Four spring contacts stand loose in the floor of a plug's head, and plugging pushes each up with about 15 N. This piece keeps them down and their wires apart, at 400 V. Floor datum z = 0, middle x = 0.
- Contact backs: z = 8 at (-3.5, 38), (3.5, 58) and (10.5, 38); z = 6.5 at (-10.5, 58). Each back is 7 mm long in y, with tabs to 11.
- A wire 4 mm thick is welded on each back and runs toward y = 0, through a comb at y = 27 whose top is at z = 12.2.
- Two bosses for 2.2 mm screws end at z = 12.2, at (-3.5, 48) and (10.5, 48).
- The earth wire, also 4 mm, crosses above at x = 6 and must be held.
- Flame-retardant. 20,000 a year.

Four contacts at 15 N each push 60 N upward on a piece that two screws hold, the rear pair 13.6 mm behind them, so I choose a stiff flame-retardant nylon with 30% glass. The body is a plate 31 x 38 x 1.8 mm lying on the bosses and the comb; it shuts the comb's notches from above.

The wires leave forward, so only the rear of each contact is free to press on. A finger 6.4 x 1.4 mm comes down there, 3.6 mm behind the contact's middle. It stops 0.2 mm above the back, so that the screws close on the bosses first. The finger over the lower contact is longer by its 1.5 mm.

Five ribs, 1.2 mm thick at 7 mm pitch, hang between the wires and give each a channel of its own. They also stiffen the plate lengthwise. On top, a fork with a 3.7 mm gap grips the earth wire. All of it draws up or down from a two-part mould.

CAD program (FreeCAD, mm):

```python
"""Contact retainer. Holds the contacts down, and shuts each link in a channel of its own; the earth link lies in a fork on top."""

import math

import FreeCAD as App
import Part
from FreeCAD import Vector

DRAFT = 0.5
PLAY = 0.2  # over what is only trapped, so that the screws close first
ROWS, CONTACT_Z, NEUTRAL_LEAD = (38, 58), 8, 1.5  # the neutral contact sits lower, so that it touches before the phases
CONTACTS = {"N": (-10.5, ROWS[1], CONTACT_Z - NEUTRAL_LEAD), "L1": (-3.5, ROWS[0], CONTACT_Z), "L2": (3.5, ROWS[1], CONTACT_Z), "L3": (10.5, ROWS[0], CONTACT_Z)}
RETAINER_Z, RETAINER_T, RETAINER_SCREWS = 12.2, 1.8, [(CONTACTS[net][0], sum(ROWS) / 2) for net in ("L1", "L3")]
WIRE_D, WIRE_GRIP, COMB_Y, EARTH_WIRE_X = 4, 3.7, 27, 6
SMALL_CLEAR = 2.4


def rectangle(x, y, width, length, z):
    dx, dy = width / 2, length / 2
    corners = [(x - dx, y - dy), (x + dx, y - dy), (x + dx, y + dy), (x - dx, y + dy), (x - dx, y - dy)]
    return Part.makePolygon([Vector(cx, cy, z) for cx, cy in corners])


def posts(places, size, z0, z1):
    """Ribs (size: width, length) that narrow from z0 to z1."""
    width, length = size
    narrowing = 2 * abs(z1 - z0) * math.tan(math.radians(DRAFT))
    return [
        Part.makeLoft([rectangle(x, y, width, length, z0), rectangle(x, y, width - narrowing, length - narrowing, z1)], True, True)
        for x, y in places
    ]


def holes(places, size, z0, z1):
    return [Part.makeCylinder(size / 2, z1 - z0, Vector(x, y, z0)) for x, y in places]


front, back, top = COMB_Y - 1, ROWS[1] + 6, RETAINER_Z + RETAINER_T

plate = Part.makeBox(31, back - front, RETAINER_T, Vector(-31 / 2, front, RETAINER_Z))
plate = plate.makeFillet(1, [e for e in plate.Edges if abs(e.Length - RETAINER_T) < 1e-6])

ribs = posts([(x, (front + back) / 2 + 1) for x in range(-14, 15, 7)], (1.2, back - front - 3), RETAINER_Z, CONTACT_Z + PLAY)
for x, y, z in CONTACTS.values():
    ribs += posts([(x, y + 3.6)], (6.4, 1.4), RETAINER_Z, z + PLAY)
ribs += posts([(EARTH_WIRE_X + side * (WIRE_GRIP + 1.4) / 2, COMB_Y + 3) for side in (-1, 1)], (1.4, 6), top, top + WIRE_D + 0.5)

retainer = plate.multiFuse(ribs).removeSplitter()
for hole in holes(RETAINER_SCREWS, SMALL_CLEAR, RETAINER_Z, top):
    retainer = retainer.cut(hole)

result = retainer
Part.show(result)
```
